When a warehouse robot docks, the charger's plug pushes on its socket with up to 200 N. This part holds the socket and takes the push into the frame. 50 a year are needed.

Heights are from the ground, widths from the robot's centre line.

- Two frame rails stand left and right, with inner faces at ±144 mm.
- The floor plate's top is at 36.35 mm, and a duct closes the space above at 129.1 mm.
- The socket's centre is at 94 mm. Its insulating carrier, 136 × 62 mm, lies flat against the front face.
- The carrier is held by two M5 screws at ±48 mm, on the socket's centre height. The funnel before it is held by two M4 screws at ±61 mm, 15 mm lower.
- Live washers, Ø20, stand behind the carrier at ±18 mm. Metal must stay at least 5 mm from them.

The part spans 288 mm between two rails and is pushed square to its face. A flat plate does that, laser-cut from 6.35 mm S355 and welded to both rails and the floor. It fills the height from 36.35 to 129.1 mm.

A 70 × 44 mm window leaves 7 mm beside the live washers. It still lets the carrier bear all round, with the M5 threads 13 mm outside its edge.

The window is also the weak section, with 48.75 mm of height left. As a beam held only at its ends, the plate sees 200 × 288 / 4 = 14.4 N m. Divided by 48.75 × 6.35² / 6 = 328 mm³, that is 44 MPa.

The M4 and M5 threads are cut straight into the plate, so no nuts have to be held behind it. Two 40 mm tabs locate it in the floor.

The model, in OpenSCAD:

```openscad
// Socket plate. It lies flat: x is the width from the robot's centre line, y the height above the ground, and the front face is at z = 0.

$fn = 96;
eps = 0.01;

CLEARANCE = 30;
GAUGE_14 = 1.9;
PLATE_6 = 6.35;
TAB = 4;
FLOOR_TOP = CLEARANCE + PLATE_6;
SLOT_Z0 = 131;

SOCKET_Z = 94;
SOCKET_WINDOW = [70, 44, 6];  // width, height, corner radius
CARRIER_SCREWS = [[-48, 0], [48, 0]];
SOCKET_BOLTS = [[-61, -15], [61, -15]];
DUCT_Z = SLOT_Z0 - GAUGE_14;
CROSS_TABS = [-110, 110];
TAB_L = 40;
NOSE_Y = 144;
NOSE_TOP = DUCT_Z;

module holes(points, d) {
    for (p = points)
        translate([p[0], p[1], -eps])
            cylinder(d = d, h = PLATE_6 + 2 * eps);
}

module tabs(xs, length, z, depth = TAB) {
    for (x = xs)
        translate([x, z])
            square([length, 2 * depth], center = true);
}

module rounded_rectangle(width, height, r) {
    offset(r = r)
        square([width - 2 * r, height - 2 * r], center = true);
}

module plate() {
    difference() {
        linear_extrude(height = PLATE_6)
            difference() {
                union() {
                    translate([-NOSE_Y, FLOOR_TOP])
                        square([2 * NOSE_Y, NOSE_TOP - FLOOR_TOP]);
                    tabs(CROSS_TABS, TAB_L, FLOOR_TOP);
                }
                translate([0, SOCKET_Z])
                    rounded_rectangle(SOCKET_WINDOW[0], SOCKET_WINDOW[1], SOCKET_WINDOW[2]);
            }
        translate([0, SOCKET_Z, 0]) {
            holes(SOCKET_BOLTS, 4);
            holes(CARRIER_SCREWS, 5);
        }
    }
}

plate();
```
